Four plain bearings carry the foot of a rock drill's boom on steel pins of 69.9 mm. Datum for each is the outer face of its housing, on the pin's axis.

The housing bores are 82 mm: two are seats 46 mm deep, two go through plates 50.8 mm thick. A steel lug turns against the bearing 4.3 mm beyond the housing's face, and axial load must pass there as well.

The movement is slow and swinging, about 70 to 80° in all. Each bearing sees up to 285 kN across the pin while turning, 440 kN at rest, and 250 kN along it. Grease comes from the room behind; water and grit come from outside. They must be replaceable with a press. 240 a year.

Pressure decides the material. On 70 × 45 mm the load makes 90 MPa turning and 140 MPa standing, so I choose aluminium bronze, CuAl10Fe5Ni5, turned from cast tube.

A flange takes the axial load. It is 98 mm across and 4 mm thick, which leaves 0.3 mm of play to the lug. Outside the bore's chamfer it offers about 3,465 mm², so 250 kN makes 72 MPa.

The body is 82.09 mm for a press fit in 82, and 45 mm long, so it bottoms in neither housing. Pressing closes the bore by about 0.06 mm. I therefore turn it to 70.06, and it ends at 70.0, with 0.1 mm of play on the pin. A 1 mm chamfer leads the body into its housing, and another at the flange leads the pin in.

The model, in build123d:

```python
"""Bush 70."""

from build123d import *

PRESS = 0.09
BORE_CLOSES = 0.06
THRUST = 4
BUSH = {100: (115, 70), 70: (82, 45), 60: (70, 45), 50: (60, 40)}  # bore: outside, length
CUT = Mode.SUBTRACT


def outline(corners, drilled=(), windows=(), on=Plane.XY):
    """A sketch: corners (u, v) or (u, v, radius), holes (u, v, d), windows (u, v, width, height, radius)."""
    with BuildSketch(on) as sketch:
        Polygon(*[c[:2] for c in corners], align=None)
        for u, v, radius in [c for c in corners if len(c) == 3 and c[2]]:
            fillet(sketch.vertices().sort_by_distance((u, v, 0))[0], radius)
        for u, v, d in drilled:
            with Locations((u, v)):
                Circle(d / 2, mode=CUT)
        for u, v, width, height, radius in windows:
            with Locations((u, v)):
                RectangleRounded(width, height, radius, mode=CUT)
    return sketch.sketch


def section(profile):
    """Half the section (radius, z) of a round piece."""
    return outline(profile, on=Plane.XZ)


d = 70
length = None
lead = 1

outer, length = (BUSH[d][0] + PRESS) / 2, length or BUSH[d][1]
rim, bore = BUSH[d][0] / 2 + 8, (d + BORE_CLOSES) / 2
with BuildPart() as part:
    revolve(section([(bore, -length), (outer - 1, -length), (outer, 1 - length), (outer, 0), (rim, 0), (rim, THRUST), (bore + lead, THRUST), (bore, THRUST - lead)]), Axis.Z)

result = part.part
```
